- Connects a shelf with seven filling nozzles to the side wall of a cabinet.
- Datum: centre of the wall's screw pattern; x along the wall, y up, z out from the wall.
- Wall: flat sheet at z 0, with M5 screws at x ±158, y ±40.5.
- Shelf: 332 long, 16 thick, 44 deep, its middle plane at y 24. In its rear edge are M5 threads at x ±49 and ±147, 12 deep. Nothing may show or catch dirt on its front.
- Load: about 2 kg, centred 24 mm in front of the plate.
- Bottles stand below y −82.
- Splashed and wiped daily; in full view.
- Make 400 a year.

The load is small, about 0.5 N·m, so the screws decide the thickness. The shelf is to show no screws, so they come from behind, and their heads must sink below the face that lies on the wall. An M5 cap head is 5 mm high. I counterbore 5.4 mm deep in an 8 mm plate, which leaves 2.6 mm under each head.

I mill it from 6061 and anodise it black. It is a flat plate with eight holes, cheap to machine at 400 a year and light.

It is 334 × 96 mm, which leaves 9 mm from the centre of the wall screws to each end and 7.5 mm to the upper and lower edges. The lower edge is at y −48, well above the bottles. Corners have a 5 mm radius, and the front edge is chamfered 1 mm for hands and cloths. The wall screws pass 5.5 mm holes.

The model, in FreeCAD:

```python
"""Back plate."""

import FreeCAD as App
import Part
from FreeCAD import Vector

Z = Vector(0, 0, 1)
CLEAR = {3: 3.4, 4: 4.5, 5: 5.5, 6: 6.6}
COUNTERBORE = {4: (8, 4.4), 5: (10, 5.4)}  # diameter, depth
BRACKET_L = 334
PLATE_Z, PLATE_H, PLATE_T, PLATE_R = 172, 96, 8, 5
PLATE_SCREWS = [(x, y) for x in (-158, 158) for y in (-40.5, 40.5)]
SHELF_Z = 204
SHELF_T = 16
SHELF_SCREWS = [(k - 1.5) * 98 for k in range(4)]  # from behind, in line with every other nozzle


def holes(places, d, depth, way):
    """Flat-bottomed holes that run from each place along way."""
    return [Part.makeCylinder(d / 2, depth, place, way) for place in places]


def counterbored(places, d, depth, way):
    bore_d, bore_depth = COUNTERBORE[d]
    return holes(places, CLEAR[d], depth, way) + holes(places, bore_d, bore_depth, way)


def level(points, z):
    return [Vector(x, y, z) for x, y in points]


def slab(size, radius, height):
    """A rectangle with round corners, extruded along z."""
    length, width = size
    box = Part.makeBox(length, width, height, Vector(-length / 2, -width / 2, 0))
    corners = [e for e in box.Edges if abs(e.CenterOfMass.z - height / 2) < 0.01]
    return box.makeFillet(radius, corners)


plate = slab((BRACKET_L, PLATE_H), PLATE_R, PLATE_T)
plate = plate.makeChamfer(1, [e for e in plate.Edges if e.CenterOfMass.z > PLATE_T - 0.01])
cutters = holes(level(PLATE_SCREWS, PLATE_T), CLEAR[5], PLATE_T, -Z)
shelf_places = [Vector(x, SHELF_Z - SHELF_T / 2 - PLATE_Z, 0) for x in SHELF_SCREWS]
cutters += counterbored(shelf_places, 5, PLATE_T, Z)
plate = plate.cut(cutters).removeSplitter()

result = plate
Part.show(result)
```
